Under the circuit board of a hobby servo, the case floor is to be covered with a second layer of insulation, because live solder points and cut legs point down at it. The main part of the floor, under these live points, is flat over 28.0 x 14.9 mm inside its rounded edges. The lowest points end 1.1 mm above the floor and must stay clear of the layer. A self-adhesive foam pad, 5 mm square, is stuck on top of it and pushes the board up, so the surface has to hold adhesive. The layer itself is to be stuck to the floor. The bay sees 4.8 V, up to 60 C, and traces of gear grease and glow fuel. The servo is built 200,000 times a year, with one layer in each.

With only 4.8 V to hold off, thickness is a matter of handling, not of insulation. At 0.25 mm the sheet is stiff enough to be laid in flat by its edges, and it leaves 0.85 mm below the lowest solder points.

Polyester film suits the job: it keeps its shape at 60 C, is not troubled by grease or fuel, and gives the foam's adhesive a smooth face. Paper board would soak up the fuel. The film is bought with a self-adhesive back, which holds it to the floor and is counted in the 0.25 mm.

The outline is a plain rectangle of 27.5 x 14.8 mm, just inside the flat of the floor, so its edges do not ride up on the rounded corners. Its own corners have a 1 mm radius, which a steel-rule die bends easily and which does not lift as a sharp corner would. It is the same when turned end for end, so either way round will do.

The model, in build123d:

```python
"""Insulating pad."""

from build123d import *

LINER_L, LINER_W, LINER_T, LINER_CORNER = 27.5, 14.8, 0.25, 1

with BuildPart() as liner:
    with BuildSketch():
        RectangleRounded(LINER_L, LINER_W, LINER_CORNER)
    extrude(amount=LINER_T)

result = liner.part
```
